A drone's arming switch sits behind an opening in its body shell. Design what carries the switch on the frame. Datum: the frame plate's top face, z up; x outward and y across from one arm's centre line, starting at the aircraft's centre; in mm.

- Switch: bought slide switch, 12.7 along y, 6.9 high, 8 deep. Its back is at x 76.5 and its centre at y -34, z 16.8. The lever points outward and moves 4 along y; three terminals point inward.
- Knob: pushed onto the lever, with a flange that needs the space from x 85 outward.
- Shell: inner face at about x 88. The opening runs from y -45 to -15 and from z 13 to 20.5.
- Plate: holes for 2.2 mm tapping screws from below, at (79.5, -21) and (79.5, -31).
- Load: a push by a gloved finger.
- 100 a year.

At 100 a year a small ASA print is the cheapest way to hold a switch 17 mm above a plate. I print it on its back with the pocket upward, so the pocket needs no support.

The pocket is 12.9 x 7.1 mm, 0.2 mm larger than the switch each way, and 8 mm deep, so the switch ends flush with the front at x 84.5. The switch is glued in. A 1.5 mm back wall takes the push of a finger, and an 11.4 x 3 mm window in it lets the terminals and wires through.

The front is 28.5 mm wide and 11 mm high. It stands behind nearly the whole shell opening, leaves room for the knob's flange and keeps fingers away from the electronics. It is no seal: dust and water can still get in round its edges, through the gap of about 3.5 mm between it and the shell.

Below it a solid foot, 18 mm wide and 8.5 mm deep, stands on the plate. Two 1.7 mm pilot holes, 7 mm deep and 10 mm apart, take the tapping screws and stop the holder from turning.

CAD program (CadQuery, mm):

```python
"""Switch holder. The plate's top face lies at z = 86 here, not at 0; x and y are as in the brief."""

import cadquery as cq

SLOT_Y = -30
SLOT_W = 30
LOWER_TOP = 86
SWITCH_AT = (76.5, -34, 102.8)
SWITCH_L = 12.7
SWITCH_W = 6.9
HOLDER_FRONT, HOLDER_HOLES = 84.5, [(79.5, -21), (79.5, -31)]
CLEAR = 200  # reach of the pocket's cut, well out past the front


def slab(x, y, z):
    """A box between two values on each axis."""
    return cq.Workplane("XY", origin=(x[0], y[0], z[0])).box(
        x[1] - x[0], y[1] - y[0], z[1] - z[0], centered=False
    )


x, y, z = SWITCH_AT
holder = slab((x - 1.5, HOLDER_FRONT - 1), (SLOT_Y - 5, SLOT_Y + 13), (LOWER_TOP, z))
holder = holder.union(
    slab((x - 1.5, HOLDER_FRONT), (SLOT_Y - SLOT_W / 2 + 1, SLOT_Y + SLOT_W / 2 - 0.5), (z - 5.5, z + 5.5))
)

at_switch = cq.Workplane("XY", origin=SWITCH_AT)
holder = holder.cut(at_switch.box(CLEAR, SWITCH_L + 0.2, SWITCH_W + 0.2, centered=(False, True, True)))
holder = holder.cut(at_switch.box(10, 11.4, 3))  # for its terminals

holes = (
    cq.Workplane("XY", origin=(0, 0, LOWER_TOP))
    .pushPoints(HOLDER_HOLES)
    .circle(1.7 / 2)
    .extrude(7)
)
result = holder.cut(holes)
```
